A fan module plugs blind onto a live header. Four of these contacts, each in its own way through a plastic holder, connect it. Datum: the contact's front tip, on the pin's axis.

- Mates with a 1.14 mm square pin that reaches 5.7 to 8.1 mm past the tip.
- The way is a cross, at its narrow front end 1.1 × 3.55 mm with a 1.54 mm square round the axis for the pin, and at least 13.7 long. The contact enters from the rear and must float a little.
- A window in the way, from 0.1 ahead of the tip to 1.5 behind it, is open to 2.4 mm from the axis on one side and right through on the other. It must retain the contact.
- A stranded lead, 1 mm over its insulation, is attached first.
- Current 0.75 A running, 2.5 A at worst.
- Air 55 °C; repeated plugging.
- 1,200,000 a year.

At 1.2 million a year the contact should need no bending, so it is a flat tuning fork blanked from 0.8 mm phosphor bronze and plated with gold. It is 13.5 mm long and lies wholly inside its way.

Each tine is 0.75 mm wide and about 9 mm long, and the pin spreads it by 0.15 mm. That gives 3 × 110,000 × (0.8 × 0.75³ / 12) × 0.15 / 9³ = 1.9 N a side. The two tines together have 1.2 mm² of section, or about 2 A/mm² at the worst current.

Barbs near the tips reach 2.08 mm from the axis. In the way each closes by about 0.3 mm, for which the open jaws have 0.42, then springs into the window. Once the pin is in, the tines can't close, so it locks the contact in place.

The tail is 3.3 mm high, which leaves float in the 3.55 mm way. The tines float more: they lie 1.37 mm from the axis, so the fork's front can sag by 1.775 − 1.37 = 0.4 mm, and the pin can lie (1.54 − 1.14) / 2 = 0.2 mm off the way's axis. The mouth therefore opens to 1.2 mm from the axis at the tip, and takes a pin 1.2 − 0.57 = 0.63 mm off centre. A mouth of 0.77 mm would take only 0.2 mm, and a pin could butt against a tine's tip. Each tip is still 0.32 mm wide. The tail's 0.7 mm slot holds the lead for soldering.

CAD program (OpenSCAD, mm):

```openscad
// Contact. A tuning fork, from its tips back. The origin is on one face of the sheet; the pin's axis runs along x at y = 0, z = 0.4. Its barbs snap into the holder's window, and the host's pin then locks them there.

$fn = 96;

POST = 1.14;
CONTACT_T = 0.8;
CONTACT_H = 3.3;
CONTACT_L = 13.5;
TAIL_L = 3;
TINE_W = 0.75;
TINE_SET = 0.15;
BARB_L = 1.4;
BARB_H = 2.08;
MOUTH = 1.2;  // from the axis, at the tip: takes in the pin even when the fork sags in its way

tail = -CONTACT_L;
root = TAIL_L - CONTACT_L;
grip = POST / 2 - TINE_SET;
inner = POST / 2 + 0.05;
outer = inner + TINE_W;
half = [
    [tail + 1.6, 0.35], [tail, 0.35], [tail, CONTACT_H / 2], [root - 0.5, CONTACT_H / 2], [root + 0.5, outer],  // the lead is soldered in the tail's slot
    [-BARB_L, outer], [-BARB_L, BARB_H], [0.2 - BARB_L, BARB_H], [0, outer + 0.15],
    [0, MOUTH], [-0.9, grip], [-1.4, grip], [-2.2, inner], [root + 0.4, inner], [root, inner - 0.3]
];

module contact() {
    linear_extrude(CONTACT_T)
        polygon(concat(
            [for (p = half) [p[0], -p[1]]],
            [for (i = [len(half) - 1 : -1 : 0]) half[i]]
        ));
}

contact();
```
